- Hangs the rear end of a gripper's air cylinder from two parallel bars.
- Datum: the gripper's vertical axis, at the bars' underside; x along the bars.
- The bars are 20 mm wide, at y = ±90, and end at x = 200. One M8 screw comes down through each at x = 182 and stands out 14 mm.
- The cylinder's foot, 62 × 26 mm, sits 40 mm below the bars, centred at x = 205, y = 55, on two M6 screws 46 mm apart along x.
- The cylinder's pin is 40 mm lower still. It pulls with up to 3.0 kN toward the axis, 32° below level.
- Must unscrew for repair.
- 800 pieces a year, in a dusty hall.

Bars and foot set the height at 40 mm, and the bars' outer faces the 200 mm length. Sawn 6061-T6 flat bar gives this block; only threads remain to be made.

The width is my choice. The pull tips the block about its inner top edge, so I carry that edge in under the bars. At 80 mm wide it lies 17 mm inside the screws: (2.5 kN × 80 mm + 1.6 kN × 40 mm) / 17 mm is 15.5 kN, of which the nearer screw takes about 13. An M8 screw of class 12.9 bears that. The outer side reaches 9 mm past the cylinder's foot.

The M8 threads are 18 mm deep from above, the M6 threads 15 mm from below. They lie 35 mm apart, so they cannot meet.

The part in build123d (millimetres):

```python
"""Yoke block. The origin is the middle of its underside, at x = 205, y = 0 and 40 below the bars; z points up."""

from collections import namedtuple
from build123d import *

Thread = namedtuple("Thread", "pitch drill clear head sunk key")
METRIC = {3: Thread(0.5, 2.5, 3.4, 5.5, 6.5, 2.5), 4: Thread(0.7, 3.3, 4.5, 7, 8, 3), 5: Thread(0.8, 4.2, 5.5, 8.5, 10, 4),
          6: Thread(1, 5, 6.6, 10, 11, 5), 8: Thread(1.25, 6.8, 9, 13, 14, 6), 10: Thread(1.5, 8.5, 11, 16, 18, 8),
          12: Thread(1.75, 10.2, 13.5, 18, 20, 10), 16: Thread(2, 14, 17.5, 24, 26, 14), 20: Thread(2.5, 17.5, 22, 30, 33, 17),
          24: Thread(3, 21, 26, 36, 40, 19)}
HEAD = (190, 240, 20)
COLUMN = (140, 20)
COLUMN_Y = HEAD[1] / 2 - COLUMN[1]
YOKE_BAR = (400, 20, 50)
YOKE_BLOCK = (80, 200, 40)
YOKE_BLOCK_X = 205
YOKE_SCREW_X = 182
FOOT_PITCH = 46
CYLINDER_Y, CYLINDER_X = 55, 205


def top(x, y, z):
    return Plane((x, y, z), x_dir=(1, 0, 0), z_dir=(0, 0, 1))


def under(x, y, z):
    return Plane((x, y, z), x_dir=(1, 0, 0), z_dir=(0, 0, -1))


ON_FLOOR = (Align.CENTER, Align.CENTER, Align.MIN)


def turned(profile):
    """A body of revolution about z through points (diameter, z); a third number rounds the corner."""
    section = Face(Wire.make_polygon([(d / 2, 0, z) for d, z, *_ in profile]))
    for d, z, radius in (corner for corner in profile if len(corner) == 3):
        section = section.fillet_2d(radius, [section.vertices().sort_by_distance((d / 2, 0, z))[0]])
    return Solid.revolve(section, 360, Axis.Z)


def tapped(size, depth):
    """A blind thread, drilled three pitches deeper."""
    d, bottom = METRIC[size].drill, depth + 3 * METRIC[size].pitch
    add(turned([(0, 1), (size, 1), (size, -depth), (d, -depth), (d, -bottom), (0, -bottom - 0.3 * d)]), mode=Mode.SUBTRACT)


YOKE_Y = COLUMN_Y - YOKE_BAR[1] / 2

with BuildPart() as block:
    Box(*YOKE_BLOCK, align=ON_FLOOR)
    with Locations(top(YOKE_SCREW_X - YOKE_BLOCK_X, 0, YOKE_BLOCK[2])), GridLocations(0, 2 * YOKE_Y, 1, 2):
        tapped(8, 18)
    with Locations(under(CYLINDER_X - YOKE_BLOCK_X, CYLINDER_Y, 0)), GridLocations(FOOT_PITCH, 0, 2, 1):
        tapped(6, 15)

result = block.part
```
